Earthing the foil of a screened cable to the side springs of an RJ45 jack is this part's job, and it also takes the hand's pull at unplugging, about 10 N. Measured from the rear face of the plastic body and the plug's underside, that body is 11.08 mm wide, 8.0 high and 6.6 high from 8.0 forward, with its bottom 0.25 up, a front rim at 21.1, a cable mouth 8.9 wide whose floor is 1.55 up, a punch window in its top from 2.95 forward, and two top notches, 1.5 wide, centred 10.05 forward and reaching in to 4.7 from the centreline. The part slides on from the rear above a latch, must measure 11.58 to 11.79 mm over its sides, and must keep clear of the jack's stop, which meets the body at 20.8, up to 1.8 high; 5 million are needed a year.

Sheet of 0.25 mm on an 11.08 mm body gives 11.68 outside with 0.05 play a side, near the middle of the tolerance. Brass C260 folds to the 0.2 mm inside radius, and nickel plating gives the jack's springs a clean face. A progressive die suits the volume.

The bottom panel ends at 18.0 mm. Ahead of it the walls start 1.8 up, so no metal reaches the jack's stop. At the rear, two flaps close over the top in a band 2.7 mm long, just short of the punch window, and a dovetail keeps them from spreading.

The bottom's rear edge folds round into the mouth as a tongue, 8.4 mm wide and reaching 5.5 in, where the foil lies on it.

Two tabs, 1.3 mm wide, fold into the notches once the shell is on. At 10 N they bear on 2 x 0.69 x 0.25 mm of plastic, about 29 MPa.

CAD program (CadQuery, mm):

```python
"""Shield shell."""

from math import pi, radians, tan
import cadquery as cq

width, height = 11.68, 6.6
sheet, bend_r, corner_r = 0.25, 0.2, 0.2
outer_r = bend_r + sheet
shell_l, shell_h, band_l, panel_l = 21.1, 8.3, 2.7, 18.0
notch_h, front_wall_h, rear_wall_h = 1.8, height - outer_r, 7.4
tab_x, tab_w, tab_tip_y = 10.05, 1.3, 4.8
tab_reach = width / 2 - tab_tip_y
dovetail_l, dovetail_head, dovetail_neck, dovetail_r, seam = 1.0, 1.5, 0.8, 0.25, 0.04
fold_w = 10.0
tongue_l, tongue_w = 5.5, 8.4  # lies under the cable's foil and drain wire
draft_slope = tan(radians(0.6))
step_x = 8.0
floor_z = 1.55
tongue_z = floor_z + tongue_l * draft_slope


def both_sides(half):
    """An outline that is symmetric about its second axis, from one half."""
    return half + [(-u, *rest) for u, *rest in reversed(half) if u]


def seam_line():
    """Where the flaps meet on top (x, y), with the dovetail on the near flap."""
    mid = band_l / 2
    return [(0, 0), (mid - dovetail_neck / 2, 0), (mid - dovetail_head / 2, dovetail_l),
            (mid + dovetail_head / 2, dovetail_l), (mid + dovetail_neck / 2, 0), (band_l, 0)]


def tab_length():
    """Length of a tab above the wall, before it is folded."""
    return pi / 2 * (bend_r + sheet / 2) + tab_reach - outer_r


tabs_folded = True

# Bottom panel, walls and rear band
wall = [(panel_l, notch_h), (shell_l, notch_h), (shell_l, front_wall_h), (step_x, front_wall_h),
        (step_x, rear_wall_h), (band_l, rear_wall_h)]
side = (
    cq.Workplane("XZ")
    .polyline([(0, 0), (panel_l, 0), *wall, (band_l, shell_h), (0, shell_h)])
    .close()
    .extrude(width, both=True)
    .edges("|Y")
    .filter(lambda e: sheet < e.Center().z < shell_h - sheet)
    .fillet(corner_r)
)
shell = (
    cq.Workplane("XY")
    .box(shell_l, width, shell_h, centered=(False, True, False))
    .edges("|X")
    .fillet(outer_r)
    .faces("|X")
    .shell(-sheet)
    .intersect(side)
)

# Dovetail seam
seam_path = cq.Wire.makePolygon([cq.Vector(x, y, 0) for x, y in seam_line()]).fillet(dovetail_r)
seam_gap = (
    cq.Workplane("XY")
    .newObject(seam_path.offset2D(seam / 2))
    .toPending()
    .extrude(sheet)
    .translate((0, 0, shell_h - sheet))
)
shell = shell.cut(seam_gap)

# Tabs
if tabs_folded:
    tabs = (
        cq.Workplane("XY", origin=(tab_x, 0, 0))
        .box(tab_w, width, height, centered=(True, True, False))
        .edges("|X")
        .fillet(outer_r)
        .faces("|X")
        .shell(-sheet)
        .cut(cq.Workplane("XY", origin=(tab_x, 0, 0)).box(tab_w, 2 * tab_tip_y, 2 * height))
    )
else:
    tabs = (
        cq.Workplane("YZ", origin=(tab_x, 0, front_wall_h + tab_length() / 2))
        .rarray(width - sheet, 1, 2, 1)
        .rect(sheet, tab_length())
        .extrude(tab_w / 2, both=True)
    )

# Earthing tongue, folded round the housing's floor into the mouth
tongue_outline = (
    cq.Workplane("YZ")
    .polyline(both_sides([(fold_w / 2, 0), (fold_w / 2, outer_r), (tongue_w / 2, tongue_z - bend_r),
                          (tongue_w / 2, tongue_z + sheet)]))
    .close()
    .extrude(tongue_l, both=True)
)
tongue = (
    cq.Workplane("XY", origin=(-outer_r, 0, 0))
    .box(tongue_l + outer_r, fold_w, tongue_z + sheet, centered=(False, True, False))
    .faces("<X")
    .edges("|Y")
    .fillet(outer_r)
    .faces("|Y or >X")
    .shell(-sheet)
    .intersect(tongue_outline)
)

result = shell.union(tabs).union(tongue)
```
